Grippers bolt to this last turning piece of a small robot arm. Datum: the reducer's output face, forward positive.

- Tool side to ISO 9409-1-31.5-4-M5: 40 mm outside, 20 mm recess, four M5 threads on a 31.5 mm circle at 45°, and a 5 mm pin hole on that circle at 0°.
- Reducer output: 36 mm across, standing 2.5 mm out of its case. Six M3 threads on a 30 mm circle at 75, 105, 165, 195, 255 and 285°; a 3 mm dowel at 10.5 mm radius, 0°.
- A lip seal runs on the 40 mm outside from 2.5 to 7.5 mm.
- The fixed ring round it ends at 8.5 mm. Tools must clear it.
- Load: 3 kg; peaks of 18 N m about the axis and 23 N m across it.
- Tools are changed often.
- 500 a year.

Two things wear this piece: a seal lip on its rim, and M5 threads that are used at every tool change. C45 steel suits both. It is turned from bar, then drilled, milled for the dowel's slot, tapped, reamed and blackened.

The tool face stands 12.5 mm ahead of the reducer. That gives M5 threads 8 mm deep with a closed floor, and puts the face 4 mm ahead of the fixed ring. At the back a 36 mm recess, 1.5 mm deep, centres the flange on the output and stays 1 mm clear of the case.

The six M3 screws fall in the gaps between the M5 threads, and the fourth gap holds the pin. Their heads sink in counterbores 7.5 mm deep, below the tool face, with 5 mm of steel under them. At 18 N m each screw's joint passes 18 / (6 × 0.015) = 200 N. The dowel sits in a radial slot, so the recess alone centres the flange.

The model, in FreeCAD:

```python
"""Tool flange. z points forward, and the reducer's output face lies at z = 66."""

import math

import FreeCAD as App
import Part
from FreeCAD import Vector

FLANGE_REACH = 78.5
LEAD_IN = 0.5
DRILL_POINT = math.tan(math.radians(20))
PITCH = {5: 0.8}
CLEARANCE = {3: 3.4}
COUNTERBORE = {3: 6}
FLANGE_D, FLANGE_PCD, FLANGE_RECESS, FLANGE_PIN = 40, 31.5, (20, 4), 5  # ISO 9409-1-31.5-4-M5

# the reducer's output
OUT_D, OUT_PCD, OUT_SCREW = 36, 30, 3
OUT_ANGLES = (75, 105, 165, 195, 255, 285)
PIN_R, PIN_D = 10.5, 3  # the dowel that clocks the link
OUTPUT_PILOT = 1.5
PIN_SPARE = 0.5
PIN_SLOT_PLAY, PIN_SLOT_RUN = 0.03, 1  # a dowel beside a close pilot stands in a slot: its play across, and its room along the radius
OUTPUT_6_X = 66
FLANGE_SUNK = 7.5
BORE_D = 12
ABOVE = 0.6  # metal over the plane that the hole also passes


def ring(pcd, angles):
    return [Vector(pcd / 2 * math.cos(math.radians(a)), pcd / 2 * math.sin(math.radians(a)), FLANGE_REACH) for a in angles]


def revolved(points):
    """A solid of revolution about z through (radius, z) points."""
    line = [Vector(r, 0, z) for r, z in points]
    face = Part.Face(Part.makePolygon(line + [line[0]]))
    return face.revolve(Vector(0, 0, 0), Vector(0, 0, 1), 360)


def blind_hole(d, depth, drill_d, drill_depth):
    """A cutter that goes down from z = 0, with the drill's point under it."""
    r, core = d / 2, drill_d / 2
    return revolved([
        (0, ABOVE), (r, ABOVE), (r, -depth), (core, -depth),
        (core, -drill_depth), (0, -drill_depth - DRILL_POINT * core),
    ])


def screw_hole(size, depth, sunk):
    """A clearance hole with a counterbore, down from z = 0."""
    r, head = CLEARANCE[size] / 2, COUNTERBORE[size] / 2
    return revolved([(0, ABOVE), (head, ABOVE), (head, -sunk), (r, -sunk), (r, -depth), (0, -depth)])


def pin_slot():
    """A blind slot that points at the axis: the pilot there centres a part, and the dowel in the slot only clocks it."""
    r = (PIN_D + PIN_SLOT_PLAY) / 2
    x0, x1, z = PIN_R - PIN_SLOT_RUN / 2, PIN_R + PIN_SLOT_RUN / 2, OUTPUT_6_X
    outline = Part.Wire([
        Part.LineSegment(Vector(x0, -r, z), Vector(x1, -r, z)).toShape(),
        Part.Arc(Vector(x1, -r, z), Vector(x1 + r, 0, z), Vector(x1, r, z)).toShape(),
        Part.LineSegment(Vector(x1, r, z), Vector(x0, r, z)).toShape(),
        Part.Arc(Vector(x0, r, z), Vector(x0 - r, 0, z), Vector(x0, -r, z)).toShape(),
    ])
    return Part.Face(outline).extrude(Vector(0, 0, PIN_D + PIN_SPARE))


# The turned section, with its outer corners chamfered
back = OUTPUT_6_X - OUTPUT_PILOT
recess_z = FLANGE_REACH - FLANGE_RECESS[1]
outer_r, pilot_r, bore_r, recess_r = FLANGE_D / 2, OUT_D / 2, BORE_D / 2, FLANGE_RECESS[0] / 2
c = LEAD_IN
pilot_c = min(LEAD_IN, OUTPUT_PILOT / 4)
flange = revolved([
    (outer_r - c, back),
    (outer_r, back + c),
    (outer_r, FLANGE_REACH - c),
    (outer_r - c, FLANGE_REACH),
    (recess_r + c, FLANGE_REACH),
    (recess_r, FLANGE_REACH - c),
    (recess_r, recess_z),
    (bore_r + c, recess_z),
    (bore_r, recess_z - c),
    (bore_r, OUTPUT_6_X + c),
    (bore_r + c, OUTPUT_6_X),
    (pilot_r, OUTPUT_6_X),
    (pilot_r, back + pilot_c),
    (pilot_r + pilot_c, back),
])

thread = blind_hole(5, 8, 5 - PITCH[5], 8 + 3 * PITCH[5])  # 3 pitches drilled under the thread
reamed = blind_hole(FLANGE_PIN, 6, FLANGE_PIN - 0.2, 7)
screw = screw_hole(OUT_SCREW, FLANGE_REACH - OUTPUT_6_X + 0.2, FLANGE_SUNK)

cuts = [thread.translated(p) for p in ring(FLANGE_PCD, (45, 135, 225, 315))]
cuts.append(reamed.translated(Vector(FLANGE_PCD / 2, 0, FLANGE_REACH)))
cuts += [screw.translated(p) for p in ring(OUT_PCD, OUT_ANGLES)]
cuts.append(pin_slot())

result = flange.cut(cuts).removeSplitter()
Part.show(result)
```
